- It is the earthed, touchable outside of a 25 kV cable connector that slides on by hand and may stand in water.
- Datum: the front shoulder of a rubber flange on the bushing, 92.5 mm across and 18 mm long, which the mouth must enclose for at least 10 mm.
- Inside lies a live conductive lining: 67.5 mm across from 60 to 255 mm, then narrowing to 60 mm across and ending at 293 mm. At least 9 mm of insulating rubber, injected after this part is made, must fit all round it.
- At the far end it must touch an earthed collar, 53 to 56 mm across, that spans 371.5 to 397.5 mm.
- It takes a 1.6 mm copper earth wire and a restraining strap 15 mm wide that must not slip along.
- Room: 120 mm across. 5,000 a year.

A flexible earthed skin that bonds to rubber points to conductive EPDM, injection moulded on a mandrel.

The inner face is 88 mm across, which leaves 10.25 mm round the lining. Toward the neck it narrows one way only, so the mandrel draws out, and it meets the 50 mm bore on a 30 mm radius to keep the earthed edge smooth. The neck then grips the collar over about 11 mm.

At the mouth, a recess 91 mm across and 13.2 mm deep stretches over the flange. Two ribs, 106.4 mm across, leave a 20 mm groove for the strap. The wall is thinnest there, at 3 mm.

A 6 mm thick tab at the shoulder has a 2.5 mm eye for the earth wire. It lies in the mould's parting plane, with the eye along the pull. A 5 mm port in the side lets the insulation in and needs conductive paint afterwards. A low pad sits between the ribs.

The part in CadQuery (millimetres):

```python
"""Housing shield. Earthed jacket of conductive EPDM with two ribs and the earth tab."""

import cadquery as cq

FLANGE_D = 92.5
HOUSING_L, RECESS_L = 383.3, 13.2
MOUTH_D, BODY_D, GROOVE_D, TAPER_D, NECK_D = 98, 96.5, 94, 83, 63
RIB_D, RIB_W, RIB_1_X, RIB_2_X = 106.4, 13, 38.5, 71.5
SHOULDER_X, NECK_X = 300, 353
TAB_L, TAB_T, TAB_R, EYE_X, EYE_R, EYE_D = 30, 6, 48, 324, 42, 2.5  # eye for the fitter's 14 AWG earth wire
PAD_L, PAD_W, PAD_H, PAD_Y = 30, 10, 0.6, 11  # oblong pad between the ribs
PIP_D, PIP_H, PORT_X, PIP_X = 9, 0.6, 151, 175  # moulding pips on the parting line
PORT_D = 5  # the insulation is injected through the shield here
RECESS_D = FLANGE_D - 1.5
REAR_BORE = 50
INSULATION_D, INSULATION_L, SHIELD_WALL = 88, 369, 3.5
RUN_OUT_R = 30  # the earthed flare leaves the rear bore on this tangent radius
SHIELD_FACE = [(0, INSULATION_D), (SHOULDER_X - 20, INSULATION_D, 20), (SHOULDER_X, TAPER_D - 2 * SHIELD_WALL, 20),
               (INSULATION_L, REAR_BORE, RUN_OUT_R)]


def half_section(*corners):
    """Sketch to revolve about X. A corner is (x, diameter), or (x, diameter, radius) if it is rounded."""
    points = [(x, d / 2) for x, d, *_ in corners]
    sketch = cq.Sketch().polygon(points + points[:1])
    for x, d, *radius in corners:
        if radius:
            sketch.reset().vertices(cq.selectors.NearestToPointSelector((x, d / 2, 0))).fillet(radius[0])
    return sketch.reset()


groove_x = (RIB_1_X + RIB_W + RIB_2_X) / 2
pad_skin = (
    cq.Workplane("YZ")
    .circle(GROOVE_D / 2 + PAD_H)
    .circle(GROOVE_D / 2 - PAD_H)
    .extrude(RIB_2_X)
)
pad = (
    cq.Workplane("XY")
    .center(groove_x, PAD_Y)
    .slot2D(PAD_L, PAD_W, 90)
    .extrude(RIB_D / 2)
    .intersect(pad_skin)
)

tab = (
    cq.Workplane("XY")
    .polyline([(SHOULDER_X - 2, -TAB_R), (SHOULDER_X + TAB_L, -TAB_R), (SHOULDER_X + TAB_L, -NECK_D / 2 - 3),
               (SHOULDER_X - 2, -TAPER_D / 2 + 1)])
    .close()
    .moveTo(EYE_X, -EYE_R)
    .circle(EYE_D / 2)
    .extrude(TAB_T / 2, both=True)
    .edges("|Z").edges(">X").edges("<Y")
    .fillet(2.5)
)

shield = (
    cq.Workplane("XY")
    .placeSketch(half_section(
        (0, RECESS_D), (-RECESS_L, RECESS_D, 1), (-RECESS_L, MOUTH_D, 0.8),
        (RIB_1_X, MOUTH_D), (RIB_1_X, RIB_D, 1), (RIB_1_X + RIB_W, RIB_D, 1), (RIB_1_X + RIB_W, GROOVE_D),
        (RIB_2_X, GROOVE_D), (RIB_2_X, RIB_D, 1), (RIB_2_X + RIB_W, RIB_D, 1), (RIB_2_X + RIB_W, BODY_D),
        (SHOULDER_X, BODY_D, 2), (SHOULDER_X, TAPER_D), (NECK_X, NECK_D), (HOUSING_L, NECK_D, 1.5),
        (HOUSING_L, REAR_BORE, 1), *SHIELD_FACE[::-1]))
    .revolve(360, (0, 0, 0), (1, 0, 0))
    .union(pad)
    .union(tab)
)
for x, side in ((PORT_X, 1), (PIP_X, -1)):
    pip = cq.Workplane("XZ", origin=(x, side * BODY_D / 2, 0)).circle(PIP_D / 2).extrude(PIP_H, both=True)
    shield = shield.union(pip)
port = cq.Workplane("XZ", origin=(PORT_X, BODY_D / 2, 0)).circle(PORT_D / 2).extrude(2 * SHIELD_WALL, both=True)
shield = shield.cut(port)

result = shield
```
